- One of two plates that carry a deadbolt's crank drive. Datum: the hub's axis and the mid-plane between the plates; x to the rear, y up.
- Inner face 4.0 mm from the mid-plane; screw posts may come to 5.5 mm.
- It passes a 25.4 mm bore centred at y = 6.5, and works in a 54 mm cross bore.
- Hub journal: 8.0 mm, 388 N.
- M4 screws at (±11, 3.5), 168 N each along x.
- Spacer tails, 2.5 mm, at (−18.67, 1.60) and (16.42, 6.75).
- Leaf-spring ears, 1.2 by 0.3 mm, at (±20.2, −3.7), pressing downward; they rock and slide.
- Front: a tube end from x = −23.4 to −22.5, with a 1.1 by 5.2 mm slot at y = 3.
- Links swing up between the plates, reaching 2.31 mm from the mid-plane.
- Greased; 200,000 a year.

Everything here is a hole or an edge in a flat sheet, so the plate is pierced and blanked from DC01 strip, folded and zinc plated. At 0.91 mm the journal's hole bears 388 / (8 × 0.91) = 53 MPa and each screw hole 46 MPa. The lower outer edge passes the bore with 0.1 mm to spare, so thicker strip would soon foul it.

The whole 45 mm upper edge is folded inward, which stiffens it against bending sideways. The lip stops 2.55 mm from the mid-plane, because the links swing past with 0.24 mm of room. Only at the front, over 2.3 mm, does a tab reach on to 0.2 mm from the middle.

Holes have running or assembly play: 8.15 mm for the journal, 4.3 mm for the screws and 2.65 mm for the spacers. The ear slots are 2.3 by 1.35 mm, so the spring can move.

A 5 mm lug at the front goes through the tube's end and is staked there.

The part in OpenSCAD (millimetres):

```openscad
/* Folded side plate. x and y run from the hub's axis, but z = 0 is the middle of the sheet: the mid-plane between the
plates lies at z = -4.455. */

$fn = 96;

BACKSET = 60.3;
PLUG_DROP = 6.5;
SCREWS = [[-11, -3], [11, -3]];
SCREW_HOLE = 4.3;
SPREAD = 0.35;
OUTER_T = 0.91;
OUTER_END = 37.8;
SIDE_T = 0.91;
SIDE_GAP = 8;
SIDE_FRONT = OUTER_END - BACKSET;
SIDE_REAR = 22.5;
SIDE_BOTTOM = -5.1;
SIDE_LUG = 5;
SIDE_LUG_Y = 3;
STAKE_H = 0.5;
FOLD_TOP = 17.7;
FOLD_R = 0.5;
FOLD_TAB = 2.3;
FOLD_SEAM = 0.4;
NEAR_FOLD = [SIDE_REAR - SIDE_FRONT, 0.95];  // it runs on to the rear, and the links swing past its lip
FOLD_Y = FOLD_TOP - SIDE_T - FOLD_R;
HORN_REAR = -11.5;
HORN_STOP_Y = 15;  // with the bolt withdrawn, the rear flank of a horn on the crank lies on a spacer
CRANK = 18;
THROWN = 159;
SWING = 100;
EYE_R = 3.2;
HUB_HOLE = 8.15;
EAR_SLOT = [2.3, 1.35];
EAR_SLOT_Y = -3.2;
EAR_SLOT_PITCH = 39.9;
RIVET_HOLE = 2.65;
SPACER_D = 4;
eps = 0.01;

function polar(radius, angle) = radius * [cos(angle), sin(angle)];

function arc(centre, radius, from, to, steps = 24) =
    [for (i = [0:steps]) centre + polar(radius, from + (to - from) * i / steps)];

CRANK_PIN = polar(CRANK, THROWN);
HORN_SPACER = [HORN_REAR + SPACER_D / 2, HORN_STOP_Y];
HORN_STOP = polar(norm(HORN_SPACER), atan2(HORN_SPACER.y, HORN_SPACER.x) - SWING);
SPACERS = [CRANK_PIN + polar(EYE_R + SPACER_D / 2, THROWN + 90),  // they are the crank's two stops
           HORN_STOP];

module ear_slots() {
    for (x = [-EAR_SLOT_PITCH / 2, EAR_SLOT_PITCH / 2])
        translate([x, EAR_SLOT_Y])
            offset(r = 0.2) offset(delta = -0.2)
                square(EAR_SLOT, center = true);
}

module plate_outline() {
    corner_r = 1.2;
    hull() {
        for (x = [SIDE_FRONT + corner_r, SIDE_REAR - corner_r])
            translate([x, SIDE_BOTTOM + corner_r]) circle(r = corner_r);
        translate([SIDE_FRONT, FOLD_Y - 1]) square([SIDE_REAR - SIDE_FRONT, 1]);
    }
}

// A side plate below its fold, with its staked lug.
module side_plate() {
    linear_extrude(SIDE_T, center = true) {
        difference() {
            plate_outline();
            circle(d = HUB_HOLE);
            for (p = SCREWS) translate([p.x, p.y + PLUG_DROP]) circle(d = SCREW_HOLE);
            for (p = SPACERS) translate(p) circle(d = RIVET_HOLE);
            ear_slots();
        }
        // lug
        translate([SIDE_FRONT - OUTER_T - eps, SIDE_LUG_Y - SIDE_LUG / 2])
            square([OUTER_T + 2 * eps, SIDE_LUG]);
    }
    // stake
    translate([SIDE_FRONT - OUTER_T - STAKE_H / 2, SIDE_LUG_Y, 0])
        cube([STAKE_H, SIDE_LUG + 2 * SPREAD, SIDE_T + 2 * SPREAD], center = true);
}

// The bend toward -z, then the lip and its tab, which meets the other plate's in the middle.
module fold(length, lip) {
    bend_z = -SIDE_T / 2 - FOLD_R;
    outer_r = FOLD_R + SIDE_T;
    translate([SIDE_FRONT, 0, 0])
        rotate([90, 0, 90])
            linear_extrude(length)
                polygon([
                    [FOLD_Y - eps, SIDE_T / 2],
                    each arc([FOLD_Y, bend_z], outer_r, 90, 0),
                    [FOLD_TOP, bend_z - eps],
                    [FOLD_TOP - SIDE_T, bend_z - eps],
                    each arc([FOLD_Y, bend_z], FOLD_R, 0, 90),
                    [FOLD_Y - eps, -SIDE_T / 2]
                ]);

    tab = (SIDE_GAP - FOLD_SEAM) / 2 - FOLD_R;
    corner_r = 0.6;
    inner_r = (tab - lip) / 2;
    translate([SIDE_FRONT, FOLD_TOP - SIDE_T, bend_z])
        rotate([-90, 0, 0])
            linear_extrude(SIDE_T)
                polygon([
                    [0, 0],
                    [length, 0],
                    each arc([length - corner_r, lip - corner_r], corner_r, 0, 90),
                    each arc([FOLD_TAB + inner_r, lip + inner_r], inner_r, 270, 180),
                    each arc([FOLD_TAB - corner_r, tab - corner_r], corner_r, 0, 90),
                    each arc([corner_r, tab - corner_r], corner_r, 90, 180)
                ]);
}

union() {
    side_plate();
    fold(NEAR_FOLD[0], NEAR_FOLD[1]);
}
```
